Under a survey drone's belly, payloads slide on from the rear. Design the fixed half of that slide; we need 400 a year.

Datum: x across, y aft from the centre beam's middle, z = 0 at the underside of the plate it mounts to.

- Beam: four M3 threads at (±9, ±8).
- Payload shoe: 60° dovetail, 29.6 mm wide at z = −7.65 and 33.0 mm at its widest, top at z = −4.15. It stands on a plate up to 60 mm wide, whose top is at z = −7.65. Home, it reaches from y = −41 out past the rear.
- Shoe's groove: 3 mm wide, 1.6 mm deep, at x = 12.5, to stop it going in backwards.
- Shoe's M3 thumb screw: 2.4 mm tip, pushing up at y = 43.
- Front stops: two M3 screw heads, 5.5 mm across, at x = ±11.5.
- Contact block: two M2 screws at (±5.5, −45), cable between them.
- Belly opening: 40.8 mm wide, y = −52.4 to 49.4.

A 3 kg payload pulls down with 66 N in a hard climb. Grit and rain get in.

The load is small: 33 N a side on 3 mm lips about 90 mm long bends them at roughly 2 MPa. Fit and wear decide the design, so I mill it from 6061 and have it anodised.

The groove runs right through, 34 mm wide at its roof and 30 mm at its mouth, so the cutter passes straight along. The roof is 4 mm thick. That sinks the four M3 heads clear of the shoe and leaves metal above the thumb screw's seat. The seat is a 3.2 mm drilled hole; its cone centres the tip, and the screw pushes the shoe down onto its flanks.

The stop holes sit at y = −43.75. A 5.5 mm head there has its rear edge at −41, where the shoe must end.

A pressed 2 mm pin at (12.5, 45) enters the shoe's off-centre groove only when the shoe goes in front first. Two 22 × 20 mm windows lighten the roof between the screw groups.

The model, in FreeCAD:

```python
"""Payload rail. Here z = 0 lies 11 mm above the brief's datum, so the rail's top face is at z = -11."""

import math
import FreeCAD as App
import Part
from FreeCAD import Vector

CLEAR = {2: 2.2, 2.2: 2.5, 2.5: 2.7, 3: 3.2}  # clearance holes
SINK_D = 6.8
PIN_SEAT = 1.98
FLOOR_Z = -11
BEAM_LOW_HOLES = (9, 8)
POD_Y = -11
RAIL_HALF, RAIL_FRONT, RAIL_BACK, RAIL_LOW, DOVE_TOP, DOVE_HALF, DOVE_ANGLE = 20, -52, 49, -18.5, -15, 17, 60
STOP_X, CONTACT_X, CONTACT_L, CONTACT_WAY = 11.5, 5.5, 8, 6
SHOE_HALF = 30
THUMB_AT = 54
THUMB_HOLE = 3.2
THUMB_DEEP = 1.8
RAIL_KEY = (12.5, 45)
RAIL_WINDOWS = [(-26, 22, 20), (26, 22, 20)]
WINDOW_R = 4.5
STOP_Y = POD_Y - SHOE_HALF - 2.75
SIDES = (1, -1)


def tan(angle):
    return math.tan(math.radians(angle))


def four(x, y, about=0):
    return [(a * x, about + b * y) for b in SIDES for a in SIDES]


STOPS = [(side * STOP_X, STOP_Y) for side in SIDES]
CONTACT_Y = POD_Y - SHOE_HALF - CONTACT_L / 2


def rounded_box(width, length, low, high, y, radius):
    """A box centred on x = 0 and on y, with its upright edges rounded."""
    box = Part.makeBox(width, length, high - low, Vector(-width / 2, y - length / 2, low))
    upright = [e for e in box.Edges if e.BoundBox.ZLength > (high - low) / 2]
    return box.makeFillet(radius, upright)


def hole(x, y, radius):
    """A cutter right through the rail."""
    return Part.makeCylinder(radius, 2 - RAIL_LOW, Vector(x, y, RAIL_LOW - 1))


def countersink(x, y, mouth, d=3, length=10):
    """A countersunk hole that goes up from the roof of the groove."""
    deep = (mouth - CLEAR[d]) / 2
    cone = Part.makeCone(mouth / 2, CLEAR[d] / 2, deep, Vector(x, y, DOVE_TOP))
    shank = Part.makeCylinder(CLEAR[d] / 2, length - deep, Vector(x, y, DOVE_TOP + deep))
    return cone.fuse(shank)


def dovetail():
    """The rail's groove, across the slide."""
    low = RAIL_LOW - 1
    low_half = DOVE_HALF - (DOVE_TOP - low) / tan(DOVE_ANGLE)
    corners = [(low_half, low), (DOVE_HALF, DOVE_TOP), (-DOVE_HALF, DOVE_TOP), (-low_half, low)]
    points = [Vector(x, -60, z) for x, z in corners]
    return Part.Face(Part.makePolygon(points + points[:1])).extrude(Vector(0, 120, 0))


rail = rounded_box(2 * RAIL_HALF, RAIL_BACK - RAIL_FRONT, RAIL_LOW, FLOOR_Z, (RAIL_FRONT + RAIL_BACK) / 2, 1)
rail = rail.cut(dovetail())

for y, width, length in RAIL_WINDOWS:
    rail = rail.cut(rounded_box(width, length, RAIL_LOW - 1, 1, y, WINDOW_R))

holes = [hole(x, y, CLEAR[3] / 2) for x, y in STOPS]
holes.append(hole(*RAIL_KEY, PIN_SEAT / 2))
holes.append(hole(0, CONTACT_Y, CONTACT_WAY / 2))
holes += [hole(side * CONTACT_X, CONTACT_Y, 1) for side in SIDES]
for cutter in holes:
    rail = rail.cut(cutter)

for x, y in four(*BEAM_LOW_HOLES):
    rail = rail.cut(countersink(x, y, SINK_D))

thumb = Vector(0, POD_Y + THUMB_AT, DOVE_TOP)
seat = Part.makeCylinder(THUMB_HOLE / 2, THUMB_DEEP, thumb)
tip = Part.makeCone(THUMB_HOLE / 2, 0, 0.3 * THUMB_HOLE, thumb + Vector(0, 0, THUMB_DEEP))
rail = rail.cut(seat.fuse(tip))

result = rail
Part.show(result)
```
